A belt in a mixer's engine housing is tightened by jacking the engine's shelf down. The jacking screw needs a fixed stop to push against.

Datum: the face of a 5 mm steel mounting plate for distances out; the shelf's top in its middle position for heights.

- The M8 set screw is 50 mm long. It stands upright 21 mm out from the plate and presses up with 600 N.
- It runs in a nut 6.5 mm high on the shelf. The shelf travels 20 mm up and 15 mm down, and the nut must stay full of thread.
- Along the plate the shelf has an upturned lip, from 3 to 6 mm out. Its top is at 12 and moves with the shelf.
- The engine's pulley and belt hang above, from 19 to 39 mm out. Their underside is at 75.7 and moves with the shelf.
- A guard stands 51 mm out.
- Damp and oily. 2,000 a year.

First the height. With the shelf up, its nut reaches 26.5 and its lip 32; with the shelf down, a 50 mm screw still fills the nut only if the stop is no higher than 35. I put the underside at 34, which clears the lip by 2 mm.

Above, the pulley comes down to 60.7. A channel with its sides turned up, 19 mm deep, ends at 53 and leaves nearly 8 mm.

It is 3 mm S235, cut by laser, folded twice and welded to the mounting plate by its end. It is 50 mm wide and 37 mm long, which carries it 16 mm past the screw and keeps it clear of the guard.

As a bracket it bends with 600 × 21 / 540 = 23 MPa at the weld. The web between the sides works harder: 600 × 44 / 4 over a 37 mm length gives about 120 MPa, half the yield.

CAD program (OpenSCAD, mm):

```openscad
/*
Tension lug. Welded to the mounting plate; the tip of a set screw, turned from under the housing, bears on it and jacks the shelf down.
x counts from the middle of the mixer, so the plate's face is at x = 457; z = 0 is the lug's underside, at height 34 in the brief.
*/

$fn = 96;

FLANGE_X = 450;
BACK_T = 2;
PLATE_T = 5;
SHELF_X = FLANGE_X + BACK_T + PLATE_T;
SHELF_T = 3;
TENSION_X = 478;

corner = 2;

start = SHELF_X;
end = TENSION_X + 16;
inside = 44;
t = SHELF_T;
wall = 19;

eps = 0.01;

// Rectangle standing on y = 0, with its two lower corners rounded.
module round_bottom(width, height, r) {
    hull() {
        for (side = [-1, 1])
            translate([side * (width / 2 - r), r])
                circle(r);
        translate([-width / 2, r])
            square([width, height - r]);
    }
}

// Cross-section, open at the top.
module channel() {
    difference() {
        round_bottom(inside + 2 * t, wall + eps, 2 * t);
        translate([0, t])
            round_bottom(inside, wall - t + 2 * eps, t);
    }
}

// Side view, with the upper corners of the walls rounded.
module outline() {
    hull() {
        translate([start, -eps])
            square([end - start, eps]);
        for (x = [start + corner, end - corner])
            translate([x, wall - corner])
                circle(corner);
    }
}

intersection() {
    translate([start - eps, 0, 0])
        rotate([90, 0, 90])
            linear_extrude(end - start + 2 * eps)
                channel();
    rotate([90, 0, 0])
        linear_extrude(inside + 2 * t + 2 * eps, center = true)
            outline();
}
```
